Six leads run through the hollow middle of a robot's forearm drive. Around them the drive's input spins much faster than they do, so they need a shield. Distances are measured back from the reducer's output face.

- Input bore: 27 mm, spinning at up to 3,125 rpm. A belt pulley on it ends at 50 mm, and its screw heads at 53 mm.
- Output side: a steel flange is bolted on, with a pocket 34.2 mm across that is 3 mm deep ahead of the output face, and a 24 mm hole beyond it. The reducer's output, which it is bolted to, has a 27 mm bore too.
- The output turns ±180° at up to 375°/s; the shield may turn with it.
- Leads: two of 6.5 mm, and one each of 6, 5, 4 and 3 mm. They slide and twist a little at the entry.
- No lubricant; 1,500 a year.

The leads rub on this part, so I want a smooth, slippery material that doesn't wear their jackets. Acetal does that dry, and it turns cleanly from rod.

The sleeve is a tube of 26 mm outside and 22 inside. That leaves 0.5 mm all round to the spinning bore, and a wall of 2 mm. The six leads fill about a third of the opening and can still shift.

At the output end a flange, 34 mm across and 2.9 thick, +0/−0.05, drops into the steel flange's pocket. It is trapped against the reducer when that flange is bolted on, so the sleeve needs no screw or glue and turns with the forearm. At a full 3 mm it would fill the pocket with no play: one turned 0.1 mm too thick would hold the steel flange off the reducer until the bolts crush it. With 0.1 to 0.15 mm of play the sleeve can tip by about 0.25 mm at its far end and shift by 0.1 mm in the pocket, which still clears the spinning bore.

From the output face it reaches back 58 mm, which is 5 mm beyond the pulley's screw heads. A lead that sags at the entry meets the sleeve and not the screws. The edges are chamfered at both ends, where the leads go in and out.

CAD program (CadQuery, mm):

```python
"""Cable sleeve. z = 0 is the end where the leads enter; the reducer's output face is at z = 58, and the flange lies beyond it."""

import cadquery as cq

LEAD_IN = 0.5  # chamfer of the sleeve's edges

SLEEVE_D, SLEEVE_LENGTH = 26, 58
FLANGE_D, FLANGE_THICKNESS = 34, 2.9  # the flange is 2.9 thick, +0/-0.05, for a pocket 3 deep
BORE_D = 22

flange = (
    cq.Workplane("XY", origin=(0, 0, SLEEVE_LENGTH))
    .circle(FLANGE_D / 2)
    .extrude(FLANGE_THICKNESS)
    .edges("%CIRCLE")
    .chamfer(LEAD_IN)
)

result = (
    cq.Workplane("XY")
    .circle(SLEEVE_D / 2)
    .extrude(SLEEVE_LENGTH)
    .faces("<Z")
    .edges()
    .chamfer(LEAD_IN)
    .union(flange)
    .faces(">Z")
    .workplane(origin=(0, 0, 0))
    .hole(BORE_D)
    .edges("%CIRCLE")
    .edges(cq.selectors.RadiusNthSelector(0))  # both ends of the bore
    .chamfer(LEAD_IN)
)
```
